On its way through dealers' shelves, the exposed M5 end of a cylinder rod needs protection from knocks, and the user should pull that protection off by hand before the first stroke. Taking the rod's end as datum, a lock nut 8 mm across flats lies 6 mm back as shipped, and 11 mm back if someone sets the shortest stroke and puts the guard on again; the packing leaves 20 mm beyond the rod's end. It carries no load beyond handling, must not fall off in a box, and is needed 4,000 times a year.

A soft sleeve that grips the thread crests needs no thread of its own and comes off with a pull. I mould it in TPE with a 4.6 mm bore, so the M5 thread stretches it by about 0.2 mm a side.

The hollow is 13.9 mm deep. As shipped, only about 5.5 mm of thread is inside, but all 11 mm still fit at the shortest stroke setting. The wall is 1 mm everywhere, including the round end, which suits moulding and cushions a knock. At 6.6 mm outside it is slimmer than the nut, so a spanner can pass over it.

Outside and hollow both have 0.6 degrees of draft, so the part leaves the cavity and the core pin. The pin is finely blasted, since soft TPE clings to polished steel. In packing it reaches 9.4 mm past the rod's end.

CAD program (build123d, mm):

```python
"""Thread cap. Guards the thread in shipping, and is pulled off before the stroke is set.
z = 0 is the open mouth, 5.5 mm back from the rod's end as shipped; z runs toward the round end."""

from math import radians, tan
from build123d import *

DRAFT = 0.6
CAP_D = 6.6
CAP_L = 15
CAP_BORE = 4.6  # grips the M5 thread


def cap_section(mouth_d):
    """Half section of a drafted, round-ended plug that starts at z = 0: the cap's outside, or its hollow."""
    centre = CAP_L - CAP_D / 2
    tip_r = mouth_d / 2 - centre * tan(radians(DRAFT))
    with BuildSketch(Plane.XZ) as section:
        with BuildLine():
            Polyline((0, centre + tip_r), (0, 0), (mouth_d / 2, 0), (tip_r, centre))
            CenterArc((0, centre), tip_r, 0, 90)
        make_face()
    return section.sketch


outside, hollow = cap_section(CAP_D), cap_section(CAP_BORE)
with BuildPart() as cap:
    revolve(outside, Axis.Z)
    revolve(hollow, Axis.Z, mode=Mode.SUBTRACT)

result = cap.part
```
